A drone's two decks each end in a tail of 1.5 mm 7075 sheet, which is too weak by itself when someone lifts the upper one with 90 N at y = -465 mm; this piece reinforces either tail on its inner face. With y measured forward from the drone's centre, the tail narrows to 36 mm at y = -380. M4 posts with 5.5 mm spigots, 1.2 mm long, stand on this piece at (±9, -345) and (±9, -365), M4 screws pass at (±11, -310.5), and a rim grip leaves 34 mm free between its lips behind y = -400. It gets wet, and 60 are needed a year.

Lifting bends the tail with 90 N × 100 mm = 9 N m at the last posts. The tail sheet alone has 27.6 mm of width between its holes there and would see 870 MPa, well past yield.

I add a strip of the same 1.5 mm 7075-T6, laser-cut, anodised and bonded on. Counting only the strip's net width of 20.4 mm, the double sheet sees about 290 MPa.

It is 32 mm wide, which leaves 2 mm a side at the neck and 1 mm a side between the grip's lips. It runs from y = -240 to -480, past the posts and 15 mm past the hand's centre. Its 8 mm corner radii avoid a sharp end to the bond. The post holes are 5.8 mm and the sheet is thicker than the spigots are long, so each post bears on its shoulder.

The model, in OpenSCAD:

```openscad
// Tail doubler.

$fn = 96;

SHEET = 1.5;
CLEAR_4 = 4.5;                  // clearance hole
LAP_HALF = 9;
TAIL_ROWS = [345, 365];
DOUBLER = [240, 480];           // bonded inside each tail, for carrying by the grip
DOUBLER_HALF = 16;
CORNER_R = 8;
STANDOFF_SEAT = 5.8;
ELBOW_Y = -325;
ELBOW_SCREWS = [11, 14.5];

function both_sides(points) = [for (p = points, s = [1, -1]) [s * p[0], p[1]]];

TAIL_POINTS = both_sides([for (y = TAIL_ROWS) [LAP_HALF, -y]]);
ELBOW_POINTS = both_sides([[ELBOW_SCREWS[0], ELBOW_Y + ELBOW_SCREWS[1]]]);

module holes(points, d) {
    for (p = points)
        translate(p) circle(d = d);
}

module rounded_rectangle(size, r) {
    offset(r = r)
        square([size[0] - 2 * r, size[1] - 2 * r], center = true);
}

linear_extrude(height = SHEET)
    difference() {
        translate([0, -(DOUBLER[0] + DOUBLER[1]) / 2])
            rounded_rectangle([2 * DOUBLER_HALF, DOUBLER[1] - DOUBLER[0]], CORNER_R);
        holes(TAIL_POINTS, STANDOFF_SEAT);
        holes(ELBOW_POINTS, CLEAR_4);
    }
```
